Each planet gear in the last stage of a servo gearhead turns on a pin, three to a gearhead, so 15,000 pins are needed a year. Heights are from the floor of the pin's hole, at 0.

- The carrier's hole is 2.98 mm across and 3.5 mm deep, with a vent in its floor.
- A needle cage, 3 mm inside, 5 mm outside and 9 mm long, runs directly on the pin.
- The planet is 9 mm long, with a 0.3 mm washer on each side. It needs 0.2 mm of end play in all.
- A steel cheek 1.5 mm thick ties the three free ends together. Its holes are made to suit the pin, and nothing may stand out behind it.
- Load: 243 N across the pin, spread over the needles, at peak torque.
- Greased for life.

The needles roll on the pin itself, so it must be as hard and smooth as a bearing race. That means 100Cr6, hardened and ground to 3 mm. At 15,000 a year the blank is turned from bar on an automatic lathe, which cuts the stepped end with a square shoulder for the cheek. Heading would leave that shoulder rounded, and its dies would not pay at this number.

The step does the measuring. The pin bottoms in its hole and the cheek stops on a shoulder at 13.3 mm. This leaves 9.8 mm between carrier and cheek: 9 for the planet, 0.6 for washers and 0.2 of play. No gauge is needed at assembly.

Above the shoulder the pin is 2.4 mm across and 1.5 mm long, flush with the cheek. A 0.5 mm chamfer leads the other end into its press fit.

The cheek hangs on the three pins alone, and all three are pushed the same way round, so it turns with them and props none. Counted as free at that end, the pin bends to 243 x 9.8 / 2 / 2.65 = 449 MPa. Hardened 100Cr6 yields only above 1,500 MPa, so the pin is strong enough.

CAD program (FreeCAD, mm):

```python
"""Output planet pin."""

import FreeCAD as App
import Part
from FreeCAD import Vector

EDGE, LEAD_IN = 0.3, 0.5
OUT_FACE = 9
PIN_D = 3
PIN_FLOOR = 0.5
PIN_END_D = 2.4
END_PLAY = 0.1
WASHER = (3.1, 7.5, 0.3)
OUT_CARRIER_T = 4
CHEEK = (20.4, 36, 1.5)
BESIDE_PLANET = WASHER[2] + END_PLAY
OUT_PLANET_X = OUT_CARRIER_T + BESIDE_PLANET
OUT_CHEEK_X = OUT_PLANET_X + OUT_FACE + BESIDE_PLANET
OUT_PIN_L = OUT_CHEEK_X + CHEEK[2] - PIN_FLOOR


def corners(outline):
    """A turned outline as (radius, z), with its chamfers drawn out. It is closed, so the first and the last point can take one too."""
    plain, points = [Vector(p[0] / 2, p[1], 0) for p in outline], []
    for k, (p, here) in enumerate(zip(outline, plain)):
        points += [here + (other - here).normalize() * p[2] for other in (plain[k - 1], plain[(k + 1) % len(plain)])] if len(p) > 2 else [here]
    return [(p.x, p.y) for p in points]


def half_section(outline):
    points = [Vector(r, 0, z) for r, z in corners(outline)]
    return Part.Face(Part.makePolygon(points + points[:1]))


def planet_pin_outline(length):
    shoulder = length - CHEEK[2]
    return [(0, 0), (PIN_D, 0, LEAD_IN), (PIN_D, shoulder), (PIN_END_D, shoulder), (PIN_END_D, length, EDGE), (0, length)]


length = OUT_PIN_L

pin = half_section(planet_pin_outline(length)).revolve(Vector(0, 0, 0), Vector(0, 0, 1), 360)

result = pin
Part.show(result)
```
